On top of each rotor support of a balancing machine, a hold-down arch must swing back by 92° about a 10 mm pin, and this piece joins that pin to the support's rear upright. Taking the midpoint between the uprights, level with their tops, as zero, the pin lies 180 mm to the rear and 21 mm up, and the upright's flat top, 20 mm thick, reaches from 125 to 202 mm. The arch's two side plates are 9.8 mm apart with free space between them up to 60 mm, a jumping rotor pulls the pin up with 760 N, and 80 pieces a year are needed for a dry workshop with metal dust.

The lug stands between the arch's plates, so its thickness sets the arch's side play. It is laser cut from 10 mm S355 plate and ground to 9.5, which leaves 0.3 mm in all; the 10 mm pin hole is reamed.

The pin is near the upright's outer edge, so the two M5 screws go inward of it, at 138 and 157 mm, and the foot runs on to 130 mm for leverage. When the pin is pulled up, the lug pries about that inner end, and the outer screw takes 760 x 50 x 27 / (27² + 8²) = 1.3 kN.

The weakest section is at that screw's 5.5 mm hole, where 4 mm of thickness remains. With a foot 26 mm high the stress there is 760 x 23 / 451 = 39 MPa. The eye round the pin is 28 mm wide and 35 mm high, well below the 60 mm limit.

The part in OpenSCAD (millimetres):

```openscad
// Hinge lug, drawn lying on its side: from the midpoint between the uprights,
// level with their tops, x runs to the rear and y up; z is its thickness.

$fn = 96;

ARCH_KNEE_IN = [130, 98];
ARCH_PIN = [180, 21];
ARCH_PIN_D = 10;
LUG_T = 9.5;
LUG_FOOT_H = 26;
LUG_SCREW_YS = [138, 157];
CLEAR_5 = 5.5;  // clearance hole for M5

LUG_REACH = 14;  // from the pin to the sides and top of the head
LUG_NOSE_R = 13;
LUG_R = 4;
eps = 0.01;

y = ARCH_PIN[0];
h = ARCH_PIN[1];

module head() {
    hull() {
        translate([y - LUG_REACH, 0])
            square([2 * LUG_REACH, LUG_FOOT_H - LUG_R]);
        translate([y + LUG_REACH - LUG_NOSE_R, h + LUG_REACH - LUG_NOSE_R])
            circle(LUG_NOSE_R);
        translate([y - LUG_REACH + LUG_R, h + LUG_REACH - LUG_R])
            circle(LUG_R);
    }
}

module foot() {
    translate([ARCH_KNEE_IN[0], 0])
        square([y - ARCH_KNEE_IN[0], LUG_FOOT_H]);
}

// Rounds the inner corner between foot and head
module inner_fillet() {
    difference() {
        translate([y - LUG_REACH - LUG_R, LUG_FOOT_H - eps])
            square([LUG_R + eps, LUG_R + eps]);
        translate([y - LUG_REACH - LUG_R, LUG_FOOT_H + LUG_R])
            circle(LUG_R);
    }
}

module lug() {
    difference() {
        linear_extrude(LUG_T, center = true)
            difference() {
                union() {
                    foot();
                    head();
                    inner_fillet();
                }
                translate(ARCH_PIN)
                    circle(d = ARCH_PIN_D);
            }
        for (x = LUG_SCREW_YS)
            translate([x, -eps, 0])
                rotate([-90, 0, 0])
                    cylinder(d = CLEAR_5, h = LUG_FOOT_H + 2 * eps);
    }
}

lug();
```
